Under the lid of a robotic pool cleaner the pump's jet, 4.7 litres a second, must travel from the pump to vents at the rear. The same part shuts the filter's well, so that the pump draws from the floor and not from the top. Lengths are rearward from the pump's axis, heights from the deck.
- Jet: a round opening of 79 mm in the deck, cut off straight 33 mm ahead of the axis.
- Vents in the lid: 104 mm wide, from 136 to 192.
- Well: 239 × 144 mm, centred at 130. The basket in it ends 0.3 mm below the deck and must not be clamped.
- Two screw ears, 27 × 20 mm and 2.5 high, lie on the deck at 38, centred 103 out.
- Lid: underside 52 mm up at the middle, about 30 at the duct's rear; four bosses for 3.9 mm screws at 80 out, 78 and 168 back, 22 up. Its hinge ribs, 50 out from 196 back and 66 out from 131 back, hang down to 4 mm above the deck.
- Deck: 246 mm wide between its side walls.
- Pool water. Needed: 30,000 a year.

This piece is hidden, lightly loaded and always wet, so cheap polypropylene will do. Plate and duct draw in one direction, and an injection mould of two plates makes them together.

The plate is 2.5 mm thick and lies on the deck. Over the well it is 243 mm wide and laps the edge by about 2 mm at the sides, 4 in front and 1 behind. Ahead of the well it narrows to 125 mm, which passes between the two screw ears.

On it stands a duct, a rounded rectangle 116 × 230 mm inside, that takes in the jet's opening and the vents, except the outer tips of the rearmost pair. Its wall follows the lid's dome and ends 0.3 mm below it: close enough to keep the jet in, without holding the lid off the deck.

The lid's bosses end 22 mm up. Four hollow posts reach them, with screw heads sunk in wells from below, so nothing stands out toward the basket.

The part in build123d (millimetres):

```python
"""Lid liner. The lid's inner half: it lies on the deck, shuts the basket's well, and leads the jet to the vent at the rear.

x runs across from the middle, y to the rear, z up. The pump's axis is at y = 94, and the deck at z = 240.
"""

import math
from bisect import bisect
from functools import cache
from build123d import *

SIDES = (-1, 1)
DRAFT = 0.6
WALL = 3
THIN = 2.5
SEAM = 0.3  # between the duct's wall and the lid
FAR = 500
CLEAR_D = 4.4
HEAD_ROOM = 9
ROOF = [(-90, 256, 246), (-20, 273, 255), (35, 283, 258), (90, 290.5, 260), (160, 295, 261), (220, 292.5, 260), (270, 281, 254), (305, 266, 245), (345, 243, 228)]
ROOF_FALL = [(0, 0), (40, 0.02), (77, 0.1), (106, 0.35), (121, 0.67), (130, 1), (140, 1.45), (154, 2.3), (172, 3.7)]
BAY_Z = 240
GUARD_R = 39.5
GUARD_FRONT = 61
COVER_BACK = 148
DUCT_X, DUCT_Y, LINER_EDGE = 60, (58, 292), (121.5, 297)
LINER_SCREWS, LINER_WELL_Z = [(80, 172), (80, 262)], 262
PUMP_Y = 94


def tan(angle):
    return math.tan(math.radians(angle))


def both(points):
    """Points of the right side, and their mirror images."""
    return [(side * p[0], *p[1:]) for side in SIDES for p in points]


def whole(half):
    """An outline from its right half, which begins and ends on the middle."""
    return half + [(-p[0], *p[1:]) for p in half[-2:0:-1]]


def box(x0, x1, y0, y1, z0, z1):
    return Solid.make_box(abs(x1 - x0), abs(y1 - y0), abs(z1 - z0), Plane((min(x0, x1), min(y0, y1), min(z0, z1))))


def corners(width, depth, radius=0, at=(0, 0)):
    return [(at[0] + i * width / 2, at[1] + j * depth / 2, radius) for i, j in ((-1, -1), (1, -1), (1, 1), (-1, 1))]


def outline(points, inset=0, z=0):
    """The closed wire through corners (x, y, radius), moved inward by inset."""
    spots = [Vector(p[0], p[1], z) for p in points]
    sense = math.copysign(1, sum(a.cross(b).Z for a, b in zip(spots, spots[1:] + spots[:1])))
    ends = []
    for k, spot in enumerate(spots):
        come, go = (spot - spots[k - 1]).normalized(), (spots[(k + 1) % len(spots)] - spot).normalized()
        turn = math.atan2(come.cross(go).Z, come.dot(go)) * sense
        inward = Vector(0, 0, sense).cross(come + go).normalized()
        spot += inward * (inset / math.cos(turn / 2))
        radius = points[k][2] if len(points[k]) > 2 else 0
        radius = radius and max(radius - inset * math.copysign(1, turn), 0.3)
        reach = radius * abs(math.tan(turn / 2))
        middle = spot + inward * math.copysign(radius * (1 / math.cos(turn / 2) - 1), turn)
        ends.append((spot - come * reach, middle, spot + go * reach) if radius else (spot,))
    edges = []
    for end, following in zip(ends, ends[1:] + ends[:1]):
        edges += [Edge.make_three_point_arc(*end)] if len(end) > 1 else []
        edges.append(Edge.make_line(end[-1], following[0]))
    return Wire(edges)


def drafted(points, z0, z1, draft=DRAFT, inset=0):
    """An outline at z0, extruded to z1 and narrowing on the way."""
    if not draft:
        return Solid.extrude(Face(outline(points, inset, z0)), (0, 0, z1 - z0))
    return Solid.make_loft([outline(points, inset, z0), outline(points, inset + abs(z1 - z0) * tan(draft), z1)], True)


def post(diameter, z0, z1, at=(0, 0), draft=DRAFT):
    """A boss, pin or bore that has its diameter at z0 and narrows toward z1."""
    plane, height = Plane((*at, z0), z_dir=(0, 0, z1 - z0)), abs(z1 - z0)
    if not draft:
        return Solid.make_cylinder(diameter / 2, height, plane)
    return Solid.make_cone(diameter / 2, diameter / 2 - height * tan(draft), height, plane)


def hole(diameter, z0, z1, at=(0, 0)):
    return post(diameter, z0, z1, at, 0)


def faired(rows, count=16):
    """Rows at even steps of their first number, on natural cubic splines through the given rows."""
    stations = [row[0] for row in rows]
    steps = [b - a for a, b in zip(stations, stations[1:])]

    def fair(column):
        if isinstance(column[0], (tuple, list)):
            return list(zip(*map(fair, zip(*column))))
        rates, bends = [(b - a) / h for a, b, h in zip(column, column[1:], steps)], [0] * len(rows)
        for k in [*range(1, len(steps))] * 30:
            bends[k] = (3 * (rates[k] - rates[k - 1]) - (steps[k - 1] * bends[k - 1] + steps[k] * bends[k + 1]) / 2) / (steps[k - 1] + steps[k])
        values = []
        for i in range(count):
            station = stations[0] + sum(steps) * i / (count - 1)
            k = min(bisect(stations, station), len(steps)) - 1
            t = (station - stations[k]) / steps[k]
            values.append(column[k] + t * steps[k] * rates[k] - t * (1 - t) * steps[k] ** 2 * ((2 - t) * bends[k] + (1 + t) * bends[k + 1]) / 6)
        return values

    return fair(rows)


def vault(rows, inset=0, foot=150):
    """A smooth solid along Y under arches that are given by their right halves, made thinner by inset."""
    grid = [[Vector(side * x, y, z) for side, part in ((-1, arch[:0:-1]), (1, arch)) for x, z in part] for y, arch in faired(rows, 2 * len(rows) - 1)]
    steps = [0]
    for a, b in zip(grid[0], grid[0][1:]):
        steps.append(steps[-1] + (b - a).length)
    sections = []
    for k, row in enumerate(grid):
        curve, points = Edge.make_spline(row, parameters=steps), []
        for i, point in enumerate(row):
            normal = Vector(0, -1, 0).cross(curve.tangent_at(point))
            rise = grid[min(k + 1, len(grid) - 1)][i] - grid[max(k - 1, 0)][i]
            points.append(point - normal * (inset * math.hypot(1, normal.dot(rise) / rise.Y)))
        left, right = (Vector(p.X, p.Y, foot) for p in (points[0], points[-1]))
        sections.append(Wire([Edge.make_spline(points, parameters=steps), *Wire.make_polygon([points[-1], right, left, points[0]], close=False).edges()]))
    return Solid.make_loft(sections)


@cache
def roof(inset=0):
    return vault([(y, [(x, top - (top - edge) * fall) for x, fall in ROOF_FALL]) for y, top, edge in ROOF], inset, 60)


def jet_opening():
    """The way of the jet through the plate, as wide as the opening in the deck."""
    return hole(2 * GUARD_R, BAY_Z - 2 * WALL, BAY_Z + WALL, (0, PUMP_Y)) & box(-FAR, FAR, GUARD_FRONT, FAR, 0, FAR)


front, rear = DUCT_Y
(edge, end), step = LINER_EDGE, COVER_BACK
plan = [(0, front - 2.5), (DUCT_X + 2.5, front - 2.5, 32), (DUCT_X + 2.5, step, 5), (edge, step, 10), (edge, end, 12), (0, end)]
duct = corners(2 * DUCT_X, rear - front, 29, (0, (front + rear) / 2))
with BuildPart() as liner:
    add(drafted([p for p in whole(plan) if p[0]], BAY_Z, BAY_Z + THIN, 0))
    add((drafted(duct, BAY_Z + 1, 300, inset=-0.5) - drafted(duct, BAY_Z, 301, -DRAFT, 2)) & roof(THIN + SEAM))
    for at in both(LINER_SCREWS):
        add(post(HEAD_ROOM + 5.5, BAY_Z, LINER_WELL_Z, at, 1))
        add([post(HEAD_ROOM + 1, BAY_Z, LINER_WELL_Z - THIN, at, 1), hole(CLEAR_D, BAY_Z, LINER_WELL_Z, at)], mode=Mode.SUBTRACT)
    add(jet_opening(), mode=Mode.SUBTRACT)

result = liner.part
```
